A planetary reducer hangs on its machine by this piece, which also holds the output shaft's two sealed ball bearings, 17 x 35 x 10 mm. The machine's plate has a 40 H7 bore and four M5 screws on a 52 mm circle.

Taking the mounting face as zero, the reducer's housing, 62 mm across, begins 10.5 mm behind it, with a 45 H7 bore, four M4 threads on the same 52 mm circle midway between the M5 screws, and a 3 mm dowel standing out 4 mm, 22.5 degrees anticlockwise from one thread as seen from the front. That joint must keep grease in, and the flange must centre the gears in the housing. A carrier disc turns from 20 mm behind. The shaft brings 400 N across at 21.5 mm in front and 230 N along the axis; the housing, with the motor on it, brings 32 N m, doubled in a stop. We need 1,500 a year for damp, dusty halls.

The bearings set the length: two of 10 mm and a 3 mm rib between them make 23 mm. Of this, 3.5 mm is the spigot, 10.5 the rim and 9 the boss in the housing, which stops 0.5 mm short of the disc. The bearing centres are 13 mm apart, so the front one carries 400 x 36 / 13 = 1,108 N. The rib, bored to 31 mm, stops both outer rings and takes thrust either way.

C45 is turned from a sawn slice, and both seats are fine-bored to 34.995 mm for a light press, as a grinding wheel would have no run-out at the rib. Zinc plating suits the damp, but 8 µm of it would narrow a seat by 0.016 mm, so the seats, spigot and boss are masked, and oiled instead.

The spigot is 39.98 mm. The boss is 44.98, close enough to centre the planets in the ring. A groove in the boss takes a 1 mm O-ring, inside the screw circle. The M4 heads sink 4.5 mm, clear of the machine's plate, and 6 mm of rim stays under them.

The model, in CadQuery:

```python
"""Output flange. z = 0 is the mounting face."""

import math
import cadquery as cq

BODY_D = 62
PILOT_D = 45  # H7 bore in each end of the housing
FIT = 0.02  # play of the spigot in the machine's plate
BOSS_FIT = 0.02  # play of the flange's boss, which centres the output planets in the ring; about H7/g6
SEAT_PRESS = 0.005  # interference of a ball bearing on its k5 journal, and in a K6 seat of steel
EDGE = 0.4  # chamfer of outside edges
LEAD = 0.5  # chamfer of the boss
BREAK = 0.3  # chamfer of small edges and of the mouths of holes
BOLT_CIRCLE = 52
BOLTS = 4
DRILL_POINT = 140  # blind holes end in a carbide drill's point
SEAL_GROOVE_W, SEAL_GROOVE_DEPTH = 1.3, 0.8
PILOT_GROOVE_D = PILOT_D - 2 * SEAL_GROOVE_DEPTH
FRONT_GROOVE_AT = 1.5
SCREW_CLEAR = 4.5
SINK_DEPTH = 4.5  # counterbores of the case screws
FRONT_SINK_D = 8
DOWEL_L = 10
DOWEL_IN = 6  # pressed so far into the housing
DOWEL_CLEAR = 3.2  # the dowel's hole in the flange, which the boss centres
DOWEL_SPARE = 1  # the holes are this much deeper than the dowel goes
DOWEL_CLEAR_L = DOWEL_L - DOWEL_IN + DOWEL_SPARE
DOWEL_ANGLE = 22.5  # anticlockwise from an M4 screw, as seen from the front
OUT_OD = 35
OUT_W = 10
OUT_SEAT = OUT_OD - SEAT_PRESS
RIM_T = 10.5
SPIGOT_D = 40  # h7
SPIGOT_H = 3.5
RIB_T = 3
RIB_BORE = 31
BOSS_L = 2 * OUT_W + RIB_T - SPIGOT_H - RIM_T
MOUNT_D = 5  # M5
MOUNT_ANGLE = 45


def polar(radius, angle):
    return radius * math.cos(math.radians(angle)), radius * math.sin(math.radians(angle))


def turned(*corners, origin=(0, 0, 0)):
    """A turned piece, through corners (diameter, z), about the upright axis through origin."""
    section = cq.Workplane("XZ", origin=origin).polyline([(d / 2, z) for d, z in corners]).close()
    return section.revolve(360, (0, 0), (0, 1))


def point_length(d):
    return d / 2 / math.tan(math.radians(DRILL_POINT / 2))


spigot, boss, back, rib = SPIGOT_D - FIT, PILOT_D - BOSS_FIT, -RIM_T - BOSS_L, SPIGOT_H - OUT_W
outside = [
    (spigot - 2 * EDGE, SPIGOT_H),
    (spigot, SPIGOT_H - EDGE),
    (spigot, 0),
    (BODY_D - 2 * EDGE, 0),
    (BODY_D, -EDGE),
    (BODY_D, -RIM_T + EDGE),
    (BODY_D - 2 * EDGE, -RIM_T),
    (boss, -RIM_T),
    (boss, back + LEAD),
    (boss - 2 * LEAD, back),
]
inside = [
    (OUT_SEAT + 2 * BREAK, back),
    (OUT_SEAT, back + BREAK),
    (OUT_SEAT, rib - RIB_T),
    (RIB_BORE, rib - RIB_T),
    (RIB_BORE, rib),
    (OUT_SEAT, rib),
    (OUT_SEAT, SPIGOT_H - BREAK),
    (OUT_SEAT + 2 * BREAK, SPIGOT_H),
]

groove_top = -RIM_T - FRONT_GROOVE_AT
groove = turned(
    (PILOT_GROOVE_D, groove_top - SEAL_GROOVE_W),
    (PILOT_D, groove_top - SEAL_GROOVE_W),
    (PILOT_D, groove_top),
    (PILOT_GROOVE_D, groove_top),
)

# the dowel's blind hole, upward from the back of the rim, with its chamfer and the drill's point
dowel_hole = turned(
    (0, 0),
    (DOWEL_CLEAR + 2 * BREAK, 0),
    (DOWEL_CLEAR, BREAK),
    (DOWEL_CLEAR, DOWEL_CLEAR_L),
    (0, DOWEL_CLEAR_L + point_length(DOWEL_CLEAR)),
    origin=(*polar(BOLT_CIRCLE / 2, DOWEL_ANGLE), -RIM_T),
)

flange = (
    turned(*outside, *inside)
    .cut(groove)
    .copyWorkplane(cq.Workplane("XY"))
    .polarArray(BOLT_CIRCLE / 2, 0, 360, BOLTS)
    .cboreHole(SCREW_CLEAR, FRONT_SINK_D, SINK_DEPTH)
    .copyWorkplane(cq.Workplane("XY"))
    .polarArray(BOLT_CIRCLE / 2, MOUNT_ANGLE, 360, BOLTS)
    .hole(MOUNT_D)
    .cut(dowel_hole)
)

result = flange
```
